Pitch control on a small aircraft comes from two flaps behind the tailplane, one each side of the body, moved together by one pushrod. This is the left one, which takes the drive.

Datum: the body's axis and the hinge line, which crosses it squarely.

- Tailplane: 1.5 mm thick, from 34 to 132 mm out; its square rear edge is 0.4 mm ahead of the hinge line. A fabric hinge strip covers the top.
- The body's surface is at most 34 mm out.
- A 1.5 mm wire links both flaps. It crosses the body 1.2 mm behind the hinge line, bends aft 41 mm out with a 3 mm radius, and runs 20 mm aft.
- A horn is clamped 50 mm out by two 2.2 mm screws, 9 mm apart along the span, 16 mm aft.
- Area: at least 30 cm². Travel: 20° each way.
- Moment: 0.028 N m at the horn, half of it through the wire.
- Outdoors; three a year.

Half the hinge moment, 0.014 N m, has to leave this flap through a thin wire, so the wire's seat shapes the inner end. A slot 1.8 mm wide, open at the front, takes the leg's straight 17 mm in epoxy. The wire is as thick as the plate and lies within it. The front inner corner is cut away to let the bend and the cross wire pass.

The plate is 1.5 mm phenolic laminate, milled, and level with the tailplane under the hinge strip. It starts 35.5 mm from the axis, 1.5 mm clear of the body, and its chord falls from 36.6 to 32.6 mm, which gives 33 cm².

With the strip on top, the lower front edge closes when the flap goes down. A 1 mm bevel there widens the clearance at 20° from about 0.3 to 0.6 mm. The horn's 2.4 mm holes keep 2.4 mm of laminate between them and the wire's slot.

The model, in build123d:

```python
"""Elevator left. x runs out from the body's axis, y aft, z up from the plate's middle; the hinge line is at y = 62."""

from math import sqrt
from build123d import *

SLIP = 0.2  # the wire's slot has three quarters of this as room a side, 0.15 mm
TAPPING_CLEAR = 2.4
FIN_T, FIN_BEVEL = 1.5, 0.45  # fins, rudder and elevators come from one sheet
HINGE_BEVEL, HINGE_GAP = 1, 0.8
FIN_ROOT_Y, FIN_ROOT_END, SURFACE_ROOT = 843, 942, 35.5
STAB_SPAN = 132
STAB_TIP_END = 938
ELEVATOR_HINGE_Y = 905
JOINER_D, JOINER_HALF, JOINER_LEG, JOINER_R, JOINER_AFT = 1.5, 41, 20, 3, 1.2
HORN_MID = 16
HORN_SCREWS = [(-4.5, HORN_MID), (4.5, HORN_MID)]
ELEVATOR_HORN_X = 50


def elevator_hinge(x):
    return ELEVATOR_HINGE_Y - FIN_ROOT_Y


def moving_corners(span, tip_end, hinge):
    """Root and tip at the hinge, then tip and root of the trailing edge."""
    return [(SURFACE_ROOT, hinge(SURFACE_ROOT) + HINGE_GAP / 2), (span, hinge(span) + HINGE_GAP / 2), (span, tip_end - FIN_ROOT_Y), (SURFACE_ROOT, FIN_ROOT_END - FIN_ROOT_Y)]


ELEVATOR = moving_corners(STAB_SPAN, STAB_TIP_END, elevator_hinge)
ELEVATOR_HORN = Pos(ELEVATOR_HORN_X, elevator_hinge(0), -FIN_T / 2) * Rot(0, 180, 0)


def moving_bevels(corners):
    return [(*corners[:2], HINGE_BEVEL, (-1,)), (*corners[2:], FIN_BEVEL, (1, -1))]


def elevator_outline():
    wire_y, slot = elevator_hinge(0) + JOINER_AFT, JOINER_D + 1.5 * SLIP
    with BuildSketch() as outline:
        Polygon(*ELEVATOR, align=None)
        with Locations((JOINER_HALF, wire_y + JOINER_LEG / 2 - 2)):  # the joiner is bonded in here
            SlotCenterToCenter(JOINER_LEG + 4, slot, rotation=90, mode=Mode.SUBTRACT)
        with Locations((JOINER_HALF, wire_y + JOINER_R)):
            Rectangle(10, 10, align=Align.MAX, mode=Mode.SUBTRACT)
    return outline.face()


outline = elevator_outline()
thick = FIN_T
bevels = moving_bevels(ELEVATOR)
horn = ELEVATOR_HORN

with BuildPart() as plate:
    extrude(outline, thick / 2, both=True)
    for a, b, size, faces in bevels:
        a, b = Vector(a), Vector(b)
        with Locations(*[Plane((a + b) / 2 + Vector(0, 0, face * thick / 2), x_dir=b - a, z_dir=(0, 0, 1)).location * Rot(45, 0, 0) for face in faces]):
            Box((b - a).length + 10, size * sqrt(2), size * sqrt(2), mode=Mode.SUBTRACT)
    if horn:
        with Locations(horn), Locations(*HORN_SCREWS):
            Cylinder(TAPPING_CLEAR / 2, 4 * thick, mode=Mode.SUBTRACT)

result = plate.part
```
